On the base of a heavy robot arm a loose lever swings on an upright 50 mm pin, and this part must end its swing 60° to either side of straight outboard. It bolts to a machined pad that reaches 58 mm inboard and 118 mm outboard of the pin's axis and 54 mm to each side, with four M16 threads 48 and 92 mm outboard, 29 mm off centre; the pin, 50.05 mm across here, is pressed through it and slips into the base, and the lever runs 28 mm above the pad, with a 68 mm eye and radial shoulders out to 47 mm radius, 80° each side of its centreline. The shoulders are cast, and lean back 1.5° toward the top. A crash puts about 6 kN m on the lever, and 800 are needed a year for oily, dusty factories.

The lever needs something solid behind the pin and a clear sweep in front. A curved heel therefore stands on the inboard side, from 140° to 220°, so each end meets a lever shoulder at exactly 60° of swing.

The heel runs from 35.5 to 52 mm radius, just outside the eye, and stands 30 mm high. At about 41 mm radius, 6 kN m becomes 146 kN. Over the 1,008 mm² root that is 145 MPa in shear, but the contact would see some 420 MPa even if all its 11.5 × 30 mm bore. Ductile iron would yield there, and soft 42CrMo4 is hardly better, so the block is cast in 42CrMo4, quenched and tempered to a yield point of at least 700 MPa.

The lever's shoulders lean and the heel's ends are upright, so they touch at the foot first, with 0.8 mm open at the top. In a crash the foot gives way until some 18 mm of the height bears, which costs a dent of about 0.5 mm and 0.7° of swing. The push then lies 9 mm up and bends the heel by 1.3 kN m. That puts about 470 MPa on the root at the inner corner of the loaded end, or 535 MPa together with the shear, which the tempered steel bears.

The plate is 169 × 100 × 28 mm. Counterbores 17 mm deep sink the M16 heads below the sweeping lever. The underside, pin bore, screw holes and the heel's two ends are milled; the rest stays as cast, is tumbled to break the edges, and is painted. Cast upright, the ends would stand 30 mm high with no draft, and the pattern would tear the mould. They are therefore cast with 1.5° of draft and 4 mm of stock at the foot, and milled upright at 140° and 220°, down to the plate.

CAD program (CadQuery, mm):

```python
"""Stop block."""

import cadquery as cq

STOCK = 4
DRAFT = 1.5
FACE_CLEAR = 9  # what a cutter clears above a machined face
LEAD_IN = 0.6
CLEAR = {4: 4.5, 5: 5.5, 6: 6.6, 8: 9, 10: 11, 12: 13.5, 16: 17.5}  # ISO 273
STOP_SPOTS = [(u, v) for u in (48, 92) for v in (-29, 29)]
STOP_PIN_D = 50
HEEL_HALF = 40
LEVER_Z = 28
HEEL = [(71 / 2, LEVER_Z - 2), (104 / 2, LEVER_Z - 2), (102 / 2, LEVER_Z + 30), (73 / 2, LEVER_Z + 30)]

# The plate is cast with draft, then milled flat underneath
plate = (
    cq.Workplane("XY", origin=((114 - 55) / 2, 0, -STOCK))
    .placeSketch(cq.Sketch().rect(114 + 55, 2 * 50).vertices().fillet(12))
    .extrude(LEVER_Z + STOCK, taper=DRAFT)
    .cut(cq.Workplane("XY", origin=(30, 0, 0)).rect(190, 120).extrude(-FACE_CLEAR))
)

# Pin bore with a lead-in, and counterbored screw holes
plate = (
    plate.faces(">Z")
    .workplane(origin=(0, 0, LEVER_Z))
    .cskHole(STOP_PIN_D, STOP_PIN_D + 2 * LEAD_IN, 90)
    .pushPoints(STOP_SPOTS)
    .cboreHole(CLEAR[16], 26, 17)
)

# The heel is a sector about the pin, with upright ends
heel = (
    cq.Workplane("XZ")
    .placeSketch(cq.Sketch().polygon(HEEL + HEEL[:1]).vertices(">Y").fillet(2))
    .revolve(2 * HEEL_HALF, (0, 0, 0), (0, 1, 0))
    .rotate((0, 0, 0), (0, 0, 1), 180 - HEEL_HALF)
)

result = plate.union(heel)
```
